Left flank of a robotic mower's floating shell, from the nose round the rear wheel; 20,000 a year. The styling surface is given. Datum: ground under the rear axle, y left, mm.

It hangs from the bonnet above by seven screws along the upper seam, 9 to 12 inside it. The front three also carry the bumper, which fills the front below z 100 at the nose and z 119 at the corner, and ends near x 314. The right flank meets it at y 0, below a nose module that ends in a V, 78 wide at z 122. The tail piece begins at y 120, behind x −156.

The rear tyre is 240 in diameter, centred at z 120, between y 184 and 230. In a collision the shell moves 12 back, or 6 forward or sideways, and must not touch it.

Keep the hem above z 50 and the width within y 275. Gloss finish, sun, stones.

The flank is a styled 3 mm skin in ASA, which holds gloss and colour outdoors without paint. It is a separate half because melt would not run round the complete lower ring. The joint is a plain butt at the nose, where the module leaves only 21 of height to join. It stays in view between the bumper and the module's foot, as a gap that widens from 0.2 at the bottom to 0.7 at the top.

The wheel arch has a radius of 124, centred 7 above the axle. The wall beside it lies about 9 outside the tyre, so 6 of sideways travel still leaves about 3. Behind the wheel the wall curves into line with the tyre; its edge clears the tread by 8.6 at the tightest point, and by about 4 when the shell moves 6 forward. A raised lip, 9 wide and 1.2 proud, stiffens the cut edge.

The hem is level at z 56 and rises to z 114 behind the wheel.

Seven lugs reach inward under the bonnet's edge. From the front three, pillars run down to the bumper, so one long screw holds bumper, shell and bonnet together. The lugs' upright sides lean 3°, because the mould halves meet along them.

The model, in CadQuery:

```python
"""Left shell."""

import math
import cadquery as cq

WALL = 3  # the large mouldings
DRAFT, SHUT_OFF = 1, 3  # the second where the halves of a mould meet along an upright edge
SCREW_HOLE = 4.6
SCREW_BOSS = 8.5
RIBS = [
    [(487, 0, 56), (474, 0, 137), (469, 0, 151), (420, 0, 181), (363, 0)],
    [(486, 56, 56), (471, 55, 137), (465, 54, 151), (418, 42, 181), (363, 25)],
    [(475, 118, 56), (454, 112, 137), (447, 109, 153), (404, 83, 182), (358, 48)],
    [(449, 169, 56), (429, 159, 139), (421, 153, 157), (384, 116, 185), (348, 63)],
    [(406, 205, 56), (393, 185, 146), (387, 178, 163), (354, 130, 190), (332, 73)],
    [(361, 224, 56), (349, 195, 157), (345, 187, 172), (322, 137, 198), (308, 79)],
    [(315, 235, 56), (314, 230, 93), (314, 228, 99), (313, 223, 102), (311, 218, 107), (307, 207, 137), (304, 195, 166), (301, 187, 180), (289, 138, 207), (280, 82)],
    [(262, 239, 56), (262, 236, 96), (262, 229, 104), (260, 216, 105), (257, 202, 107), (258, 198, 143), (260, 191, 177), (258, 182, 190), (252, 137, 217), (246, 85)],
    [(210, 241, 56), (210, 238, 97), (210, 230, 106), (208, 209, 109), (205, 186, 115), (207, 186, 159), (212, 184, 194), (210, 176, 206), (206, 135, 229), (202, 87)],
    [(172, 242, 56), (166, 239, 98), (171, 231, 108), (171, 206, 115), (169, 177, 126), (174, 176, 177), (180, 177, 212), (178, 170, 221), (173, 132, 239), (169, 89)],
    [(142, 242, 56), (136, 240, 106), (146, 232, 114), (149, 206, 124), (149, 174, 142), (153, 172, 193), (158, 171, 226), (156, 164, 233), (152, 130, 244), (148, 90)],
    [(121, 242, 56), (132, 240, 144), (142, 232, 148), (146, 204, 154), (143, 173, 170), (142, 170, 208), (141, 166, 236), (139, 159, 242), (136, 127, 249), (132, 91)],
    [(99, 242, 56), (123, 239, 192), (132, 231, 196), (136, 202, 199), (130, 171, 207), (127, 167, 230), (122, 161, 245), (120, 154, 249), (118, 124, 253), (115, 91)],
    [(70, 242, 56), (89, 238, 238), (95, 229, 246), (96, 198, 247), (92, 167, 244), (91, 160, 249), (90, 153, 254), (89, 145, 256), (88, 120, 258), (87, 92)],
    [(34, 242, 56), (40, 237, 264), (42, 227, 272), (38, 194, 274), (42, 162, 261), (44, 153, 260), (44, 145, 260), (44, 137, 261), (44, 116, 262), (44, 94)],
    [(-14, 241, 56), (-14, 236, 268), (-16, 226, 275), (-22, 190, 279), (-16, 158, 265), (-14, 149, 263), (-14, 141, 263), (-14, 133, 263), (-14, 114, 264), (-14, 95)],
    [(-62, 239, 56), (-70, 234, 250), (-75, 224, 258), (-81, 190, 264), (-72, 158, 256), (-68, 149, 256), (-66, 141, 258), (-65, 133, 259), (-62, 114, 261), (-60, 95)],
    [(-116, 231, 56), (-122, 224, 211), (-129, 215, 219), (-133, 186, 227), (-120, 158, 233), (-114, 150, 239), (-109, 142, 244), (-106, 134, 247), (-101, 114, 253), (-96, 95)],
    [(-158, 220, 56), (-153, 214, 160), (-155, 206, 171), (-158, 182, 184), (-152, 157, 199), (-147, 147, 211), (-142, 138, 222), (-137, 131, 230), (-130, 111, 241), (-124, 92)],
    [(-182, 188, 56), (-177, 183, 135), (-176, 179, 150), (-175, 163, 166), (-173, 142, 182), (-169, 131, 196), (-164, 122, 209), (-159, 115, 220), (-149, 98, 233), (-140, 80)],
    [(-198, 126, 56), (-194, 123, 130), (-193, 121, 146), (-191, 112, 161), (-188, 101, 176), (-184, 94, 191), (-179, 88, 205), (-173, 83, 217), (-159, 68, 233), (-146, 56)],
    [(-202, 60, 56), (-199, 59, 130), (-198, 58, 146), (-196, 54, 161), (-193, 49, 176), (-189, 46, 191), (-184, 44, 205), (-178, 42, 217), (-162, 34, 233), (-147, 28)],
    [(-202, 0, 56), (-199, 0, 130), (-198, 0, 146), (-196, 0, 161), (-193, 0, 176), (-189, 0, 191), (-184, 0, 205), (-178, 0, 217), (-162, 0, 233), (-147, 0)],
]
STRAIGHT = (0.44, 0.52, 0.6, 0.68, 0.84)  # where the lines between hem and seam cross a straight rib
BLENDS = (0, 5, 7, 0, 16, 0, 0, 5, 0, 0)  # how far each line's rounding reaches
TAIL, SEAM, RIM = len(RIBS) - 1, 12.1, 17  # places on the skin: u counts ribs, v runs from the hem (0) to the rim
CROWN_X, CROWN_STEP = -150, 60
CROWN_Z = (195, 247, 267, 272, 271, 266, 257, 245, 231, 213, 191)  # centre line of the top panels
CROWN_R = 900  # their camber
PANEL_RISE = 3
ARCH_R, ARCH_Z, ARCH_FROM_Y = 124, 127, 186
ARCH_NOTCH_Z, ARCH_REAR_X, REAR_HEM = 206, -132, 114
ARCH_LIP, ARCH_LIP_PROUD, ARCH_CORNER = 9, 1.2, 18
BUMPER_EDGE = [(0, 0, 100), (1.45, 1.45, 100), (1.85, 1.85, 112), (3, 3, 114), (4.3, 4.2, 118), (5.1, 4.8, 119), (5.6, 5.15, 116), (6, 5.35, 107)]  # u at the hem, u and z at the top
NOSE_HALF = 58
NOSE_FOOT_HALF = 39
NOSE_FOOT_Z = 122
SHELL_LUGS = [(1.28, 11, 8), (3.2, 12, 3), (4.5, 12, 3.5), (7.6, 11, 5), (10.5, 11, 6), (14.5, 9, 11), (18.2, 11, 6), (19.8, 11, 4), (21.4, 11, 3)]  # u, reach, drop
TAIL_HALF = 120
BUMPER_LUGS = 3  # the first shell lugs also carry the bumper
LUG_WIDTH = 12


def lerp(table, at):
    """The rest of a table's row, read between the rows at its first value."""
    a, b = next(((a, b) for a, b in zip(table, table[1:]) if at <= b[0]), table[-2:])
    return [p + (q - p) * (at - a[0]) / (b[0] - a[0]) for p, q in zip(a[1:], b[1:])]


def steps(start, end, count):
    return [start + (end - start) * k / count for k in range(count + 1)]


def polar(r, angle):
    return r * math.cos(math.radians(angle)), r * math.sin(math.radians(angle))


def lean(height, draft=DRAFT):
    return abs(height) * math.tan(math.radians(draft))


def post(d, tip, root, at=(0, 0), draft=0.6):
    """A drafted boss or core pin along z, d across at its tip."""
    return cq.Solid.makeCone(d / 2, d / 2 + lean(root - tip, draft), abs(root - tip), cq.Vector(at[0], at[1], tip), cq.Vector(0, 0, root - tip))


def block(x0, x1, y0, y1, tip, root, draft=DRAFT):
    """A drafted block along z that has the given size at its tip and widens toward its root."""
    grow = lean(root - tip, draft)
    return (
        cq.Workplane("XY", origin=((x0 + x1) / 2, (y0 + y1) / 2, tip))
        .rect(x1 - x0, y1 - y0)
        .workplane(offset=root - tip)
        .rect(x1 - x0 + 2 * grow, y1 - y0 + 2 * grow)
        .loft(ruled=True)
        .val()
    )


def closed(faces):
    return cq.Solid.makeSolid(cq.Shell.makeShell(faces)).fix()


def rail(poles):
    """The smooth curve (a clamped uniform cubic B-spline) that has these poles."""
    points = [
        poles[0],
        poles[1] / 4 + poles[2] * (7 / 12) + poles[3] / 6,
        *((p + q * 4 + r) / 6 for p, q, r in zip(poles[2:-2], poles[3:-2], poles[4:-2])),
        poles[-2] / 4 + poles[-3] * (7 / 12) + poles[-4] / 6,
        poles[-1],
    ]
    ends = [(poles[1] - poles[0]) * 3, (poles[-1] - poles[-2]) * 3]
    return cq.Edge.makeSpline(points, tangents=ends, parameters=[float(k) for k in range(len(points))], scale=False)


def rails(sections):
    """A solid through like polygons: each corner runs along a smooth rail."""
    lines = [rail(points) for points in zip(*sections)]
    sides = [cq.Face.makeRuledSurface(a, b) for a, b in zip(lines, lines[1:] + lines[:1])]
    return closed(sides + [cq.Face.makeFromWires(cq.Wire.makePolygon(sections[k], close=True)) for k in (0, -1)])


def flipped(points):
    return [cq.Vector(p.x, -p.y, p.z) for p in points]


def across(sections):
    """The sections of the left half, continued over the centre line."""
    return [flipped(s) for s in sections[:0:-1]] + sections


def spline_weights(t, spans):
    k = min(max(int(t), 0), spans - 1)
    t -= k
    return k, ((1 - t) ** 3 / 6, (3 * t**3 - 6 * t**2 + 4) / 6, (1 + 3 * t + 3 * t**2 - 3 * t**3) / 6, t**3 / 6)


def crown(x, y):
    """Height of the top panels' outer face."""
    k, weights = spline_weights((x - CROWN_X) / CROWN_STEP, len(CROWN_Z) - 3)
    return sum(w * z for w, z in zip(weights, CROWN_Z[k:])) - y**2 / (2 * CROWN_R)


def cage():
    """The skin's control net: the ribs, with a pair of points beside each rounded line."""
    net = []
    for *lines, rim in RIBS:
        hem, *lines = [cq.Vector(*p) for p in (*lines, (*rim, crown(*rim) - PANEL_RISE))]
        lines = [hem, *(hem + (lines[0] - hem) * f for f in (STRAIGHT if len(lines) == 4 else ())), *lines]
        row = []
        for k, (p, reach) in enumerate(zip(lines, BLENDS)):
            beside = [p + (q - p) * min(reach / (q - p).Length, 1 / 3) for q in lines[k - 1 : k + 2 : 2]] if reach else []
            row += [*beside[:1], p, *beside[1:]]
        net.append([row[0] * 2 - row[1], *row, row[-1] * 2 - row[-2]])
    return [[p.toTuple() for p in row] for row in (flipped(net[1]), *net, flipped(net[-2]))]


CAGE = cage()


def skin(u, v, depth=0):
    """A point of the skin, or that deep under it."""
    if not 0 <= u <= TAIL:
        return flipped([skin(-u if u < 0 else 2 * TAIL - u, v, depth)])[0]
    if depth:
        outward = (skin(u + 0.3, v) - skin(u - 0.3, v)).cross(skin(u, v + 0.5) - skin(u, v - 0.5))
        return skin(u, v) - outward.normalized() * depth
    (i, a), (j, b) = spline_weights(u, TAIL), spline_weights(v, RIM)
    near = [(m * n, p) for m, row in zip(a, CAGE[i : i + 4]) for n, p in zip(b, row[j : j + 4])]
    return cq.Vector(*(sum(w * p[axis] for w, p in near) for axis in range(3)))


def uphill(u, v, mm):
    """The v that lies so many millimetres further up the rib."""
    return v + mm * 0.1 / (skin(u, v + 0.05) - skin(u, v - 0.05)).Length


def solve(falling, low, high):
    """Where a falling function passes zero."""
    for _ in range(24):
        middle = (low + high) / 2
        low, high = (middle, high) if falling(middle) > 0 else (low, middle)
    return low


def inward(u, v):
    """The level direction square to a line of the skin."""
    along = skin(u + 0.05, v) - skin(u - 0.05, v)
    return cq.Vector(-along.y, along.x, 0).normalized()


def sheet(low, high, depth, rows):
    """The left half of the skin between two lines, each a function of u and depth."""
    grid = [[skin(u, v, depth) for v in steps(low(u, depth), high(u, depth), rows)] for u in steps(0, TAIL, 6 * TAIL)]
    return cq.Face.makeSplineApprox(grid, tol=0.08, minDeg=3, maxDeg=3)


def band(low, high, rows, wall=WALL):
    """The wall of the skin's left half between two lines."""
    outer, inner = [sheet(low, high, depth, rows) for depth in (0, wall)]
    return closed([outer, inner, *(cq.Face.makeRuledSurface(a, b) for a, b in zip(outer.Edges(), inner.Edges()))])


def shell_edge(u, depth):
    return uphill(u, SEAM, depth / 6)


def over_skin(low, high, rows):
    """All that lies over the wall's inner quarter, left half: bosses and lugs end against it."""
    return cq.Solid.extrudeLinear(sheet(lambda u, d: low, lambda u, d: high, 0.77 * WALL, rows), cq.Vector(0, 0, 200))


def lug_place(edge, u, reach, drop):
    """A lug's place: its origin on the pad under the wall's inner edge, x toward the screw."""
    v = edge(u, WALL)
    p = skin(u, v, WALL)
    return cq.Location(cq.Plane((p.x, p.y, round(p.z - drop)), inward(u, v), (0, 0, 1)))


def lug_screws(edge, lugs):
    return [(lug_place(edge, *lug) * cq.Location(cq.Vector(lug[1], 0, 0))).toTuple()[0] for lug in lugs]


def lug_block(reach, back=4, top=20, draft=SHUT_OFF):
    return block(-back, reach + LUG_WIDTH / 2, -LUG_WIDTH / 2, LUG_WIDTH / 2, -WALL, top, draft)


def lug_pocket(reach, back=0.7):
    """What the cavity takes away over a lug's pad."""
    return block(-back, reach + LUG_WIDTH, -LUG_WIDTH / 2 - 1, LUG_WIDTH / 2 + 1, 0, 24)


def bumper_frames():
    """Along the bumper's left half: foot, way up, way out, and height."""
    frames = []
    for u in [*steps(0, 5.6, 42), *steps(5.68, BUMPER_EDGE[-1][0], 7)]:
        top_u, z = lerp(BUMPER_EDGE, u)
        foot, top = skin(u, 0), skin(top_u, solve(lambda v: z - skin(top_u, v).z, 0, SEAM))
        up, out = (top - foot).normalized(), inward((u + top_u) / 2, 1) * -1
        frames.append((foot, up, (out - up * out.dot(up)).normalized(), (top - foot).Length))
    return frames


def bumper_lug_heights(frames, screws):
    """The height of the bumper's lug under each of the shell's front lugs."""
    edge, heights = [foot + up * height - out * 2.7 for foot, up, out, height in frames], []
    for x, y, _ in screws[:BUMPER_LUGS]:
        p = min((a + (b - a) * t for a, b in zip(edge, edge[1:]) for t in steps(0, 1, 16)), key=lambda p: math.hypot(p.x - x, p.y - y))
        heights.append(round(p.z - 2.5, 1))
    return heights


def nose_notch(play):
    """The V in which the nose module ends below."""
    half = [(NOSE_FOOT_HALF + play / 2, NOSE_FOOT_Z - play), (NOSE_HALF + 10 + play * 1.4, NOSE_FOOT_Z + 32), (NOSE_HALF + 12, 220)]
    return cq.Workplane("YZ", origin=(360, 0, 0)).polyline(half + [(-y, z) for y, z in half[::-1]]).close().extrude(140)


def arch_lip():
    """The raised edge of the left wheel arch."""
    r = ARCH_R + ARCH_LIP
    proud = cq.Vector(0, ARCH_LIP_PROUD, 0)
    face = cq.Face.makeSplineApprox([[skin(u, v) + proud for v in steps(0, 2.4, 24)] for u in steps(9.4, 17.6, 48)], tol=0.05, minDeg=3, maxDeg=3)
    front, rear = ((x, z + ARCH_Z) for x, z in (polar(r, a) for a in (3, 147)))
    return (
        cq.Workplane("XZ")
        .moveTo(*front)
        .threePointArc((0, ARCH_Z + r), rear)
        .lineTo(0, 40)
        .lineTo(r + ARCH_CORNER + 1, 40)  # it follows the corner down to the hem
        .lineTo(r + ARCH_CORNER, 62)
        .lineTo(r + 7, 71)
        .lineTo(r + 2, 84)
        .close()
        .extrude(-300)
        .intersect(cq.Solid.extrudeLinear(face, cq.Vector(0, -ARCH_LIP_PROUD - WALL / 2, 0)))
    )


def wheel_arch(hem):
    """What the left wheel arch takes away."""
    notch_x = -math.sqrt(ARCH_R**2 - (ARCH_NOTCH_Z - ARCH_Z) ** 2)
    x, z = polar(ARCH_R, 3)
    front, down = (x, z + ARCH_Z), (ARCH_R + 2, hem + ARCH_CORNER)
    heel, toe = (ARCH_REAR_X - 14, REAR_HEM - 1), (ARCH_R + 2 + ARCH_CORNER, hem - 1)
    way = cq.Vector(down[0] - front[0], down[1] - front[1], 0)
    corner = cq.Edge.makeTangentArc(cq.Vector(*down, 0), way, cq.Vector(*toe, 0)).positionAt(0.5)
    return (
        cq.Workplane("XZ", origin=(0, ARCH_FROM_Y + 70, 0))
        .moveTo(*front)
        .threePointArc((0, ARCH_Z + ARCH_R), (notch_x, ARCH_NOTCH_Z))
        .lineTo(ARCH_REAR_X + 12, ARCH_NOTCH_Z - 2)
        .lineTo(ARCH_REAR_X, ARCH_Z + 30)
        .lineTo(ARCH_REAR_X - 1, REAR_HEM + 14)
        .tangentArcPoint(heel, relative=False)
        .lineTo(heel[0], 40)
        .lineTo(toe[0], 40)
        .lineTo(*toe)
        .threePointArc((corner.x, corner.y), down)
        .close()
        .extrude(70)
    )


def shell_half():
    lugs = [(lug_place(shell_edge, *lug), lug[1]) for lug in SHELL_LUGS]
    screws = lug_screws(shell_edge, SHELL_LUGS)
    frames = bumper_frames()
    feet = bumper_lug_heights(frames, screws)
    room = [[foot + up * a + out * b for a, b in ((-15, -12), (-15, 12), (height + 0.3, 12), (height + 0.3, -12))] for foot, up, out, height in frames]
    room[-1] = [p - cq.Vector(0.4, 0, 0) for p in room[-1]]
    hem = RIBS[0][0][2]

    shell = cq.Workplane(obj=band(lambda u, depth: 0, shell_edge, 60)).union(arch_lip())
    shell = shell.cut(wheel_arch(hem))
    shell = shell.cut(cq.Workplane("XY").box(1100, 600, hem + 0.5, centered=(True, True, False)))  # level hem
    shell = shell.cut(cq.Workplane("XY").box(300, 600, REAR_HEM, centered=False).translate((-300, -300, 0)))  # raised rear hem
    shell = shell.cut(rails(across(room)))
    shell = shell.cut(nose_notch(0.4).intersect(cq.Workplane(obj=block(440, 510, -80, 80, 100, 160))))

    blocks = cq.Compound.makeCompound([lug_block(reach).moved(place) for place, reach in lugs])
    shell = shell.union(cq.Workplane(obj=blocks.cut(over_skin(SEAM - 2.5, SEAM + 1, 16))))
    shell = shell.cut(cq.Compound.makeCompound([lug_pocket(reach).moved(place) for place, reach in lugs]))

    for screw, foot in zip(screws, feet):
        shell = shell.union(cq.Workplane(obj=post(SCREW_BOSS + 0.5, foot, screw[2] - 1, screw)))  # pillars down to the bumper
    holes = [post(SCREW_HOLE, foot - 1, screw[2] + 1, screw, 0.5) for screw, foot in zip(screws, feet + [s[2] - WALL for s in screws[BUMPER_LUGS:]])]
    return shell.cut(cq.Compound.makeCompound(holes))


tail_room = block(-230, -156, -TAIL_HALF, TAIL_HALF, 100, 280, SHUT_OFF)

# the melt would not run round the whole ring: a butt joint under the nose module
joint_z = BUMPER_EDGE[0][2]
joint = (
    cq.Workplane("YZ")
    .polyline([(-20, 0), (0.1 - lean(joint_z, 0.6), 0), (0.1 + lean(300 - joint_z, 0.6), 300), (-20, 300)])
    .close()
    .extrude(600, both=True)
)

result = shell_half().cut(tail_room).cut(joint)
```
